A cap closes the outer end of each wrist hinge on a child's prosthetic hand. It keeps the hand's side ear on its pin.

Measured from the cap's inner face, which runs 0.3 mm from the ear:
- The pin enters with its full 7.6 mm diameter, cut by a flat 2 mm from the axis, as far as 1 mm. It then narrows at 45° to 5 mm.
- It ends in two sprung barbs, opposite each other on a line parallel to the flat, 5 mm across their tips. Their catching faces are at 4 mm and the pin ends at 5 mm. Each barb can close by 0.5 mm.
- The ear is 15 mm across; the cap should not overhang it.
- It goes on by thumb pressure, only in the position where the barbs catch, and resists a snag of 30 N.
- The outside meets clothes and other children, so no sharp edges.
- Two per hand, 40 a year.

The barbs catch along one line only, so a cap turned by a quarter would not hold. The bore therefore copies the pin's section, flat included, with 0.15 mm of play, and the cap seats one way round.

Behind that mouth a cone, 30° from the axis, closes the barbs as the cap is pushed on. They spring out over two ledges 4.2 mm apart, so each catches by 0.4 mm. The ledges face outward at 3.9 mm, which leaves 0.1 mm of end play. I estimate 10 N to push it on and 45 N to pull it off; both need a test.

The cap is 13.8 mm across, inside the ear's outline, and 5 mm thick, so the pin ends level with it. A domed edge runs from a 1 mm rim to an 8 mm flat top, with nothing to snag.

It is printed solid in PLA on its inner face. The steep cone prints without support.

CAD program (build123d, mm):

```python
"""Wrist cap."""

import math
from build123d import *

PUSH = 0.15                     # at each side of a pin or head in its seat
LEAD_IN = 0.3
END_PLAY = 0.1
WRIST_PIN_D = 7.6
WRIST_FLAT = 2
WRIST_BARB_L = 1
WRIST_END_D = 5
CAP_D = 13.8
CAP_T = 5
CAP_MOUTH = WRIST_END_D + 2 * PUSH
CAP_FLAT, CAP_RIM, CAP_R = 8, 1, 4.2
CAP_KEY, CAP_CATCH = 1, 0.4     # the full diameter enters the cap so far; the two barbs hold 45 N
CAP_RAMP = 30                   # degrees of the lead-in that closes the barbs, under a push of 10 N

key_r, key_z, ramp_r = WRIST_PIN_D / 2 + PUSH, CAP_KEY + END_PLAY, WRIST_END_D / 2 + END_PLAY
ramp_z = key_z + key_r - ramp_r
with BuildPart() as bore:           # it follows the pin, flat and all, so that the cap goes on one way only
    with BuildSketch():             # the barbs catch behind two ledges
        Circle(CAP_MOUTH / 2)
        Rectangle(WRIST_END_D - 2 * CAP_CATCH, CAP_D, mode=Mode.INTERSECT)
    extrude(amount=CAP_T)
    with BuildSketch(Plane.XZ):
        Polygon((0, 0), (key_r + LEAD_IN, 0), (key_r, LEAD_IN), (key_r, key_z), (ramp_r, ramp_z),
                (0, ramp_z + ramp_r / math.tan(math.radians(CAP_RAMP))), align=None)
    revolve(axis=Axis.Z)
    split(bisect_by=Plane.ZX.offset(WRIST_FLAT + PUSH), keep=Keep.BOTTOM)
with BuildPart() as cap:
    with BuildSketch(Plane.XZ):
        with BuildLine():
            Polyline((CAP_FLAT / 2, CAP_T), (0, CAP_T), (0, 0), (CAP_D / 2, 0), (CAP_D / 2, CAP_RIM))
            RadiusArc((CAP_FLAT / 2, CAP_T), (CAP_D / 2, CAP_RIM), CAP_R)
        make_face()
    revolve(axis=Axis.Z)
    add(bore.part, mode=Mode.SUBTRACT)
    with Locations((0, 0, CAP_T)):
        Hole(CAP_MOUTH / 2, WRIST_BARB_L + END_PLAY)

result = cap.part
```
